- Link that limits how far a cabinet door opens. One end turns on the door, and the other slides along a fixed line.
- Datum: the door's hinge axis, door shut.
- Door end: 100 mm inboard and 12 behind. It turns on a bush 6 across and 12 long, held down on the link by an M4 x 16 screw from above.
- Sliding end: on a line 24.5 behind the axis, 269.5 inboard when shut and 109.6 when the door stands at 100 degrees. An M4 x 4 cap screw from below is the slider. Both screws go in with thread lock.
- Greatest pull: about 110 N, at the open stop.
- It hangs over a sill where acid and rinse water may drip, and people see it whenever they load the machine.
- Quantity: 200 a year.

The shut position fixes the length: 169.5 along and 12.5 across make 170 mm between centres. A flat link does the job, as both pivots are upright.

Both screws thread straight into the link, so the thread sets the thickness. At 4 mm an M4 has nearly six turns, and the 16 mm screw ends flush after its 12 mm bush. A loose nut below would foul whatever the slider runs in. The link is 12 mm wide with round ends. At a hole, 8 x 4 = 32 mm² is left, and 110 N gives 3.4 MPa. The bush's middle stands 8 mm above the link's, which adds 880 N mm, or 41 MPa of bending.

I take stainless 304, laser-cut and tapped. Acid drips would still stain it in time, so it gets a PTFE coating, after tumbling has taken off the sharp edges. Both threads are plugged while it is coated, or the screws would bind and the thread lock wouldn't hold. The two ends are alike, so it can't be fitted the wrong way round.

CAD program (build123d, mm):

```python
"""Stay. The origin is the door end's pivot, not the hinge axis, at the link's underside; x runs to the sliding end and z up."""

import itertools
from build123d import *

DOWN = (0, 0, -1)


def grid(xs, ys, zs):
    """Every point that the three values, or lists of values, make."""
    return list(itertools.product(*(v if isinstance(v, (list, tuple)) else [v] for v in (xs, ys, zs))))


STAY_L = 170
STAY_W = 12
STAY_T = 4


def facing(points, way):
    """A place at each point, with z along way."""
    return [Location(Plane(p, z_dir=way)) for p in points]


def bosses(points, way, d, height, mode=Mode.ADD):
    with Locations(*facing(points, way)):
        Cylinder(d / 2, height, align=(Align.CENTER, Align.CENTER, Align.MIN), mode=mode)


def holes(points, way, d, depth):
    """Holes from points on a face that looks along way."""
    bosses(points, -Vector(way), d, depth, Mode.SUBTRACT)


with BuildPart() as stay:
    with BuildSketch():
        with Locations((STAY_L / 2, 0)):
            SlotCenterToCenter(STAY_L, STAY_W)
    extrude(amount=STAY_T)
    holes(grid((0, STAY_L), 0, 0), DOWN, 4, STAY_T)

result = stay.part
```
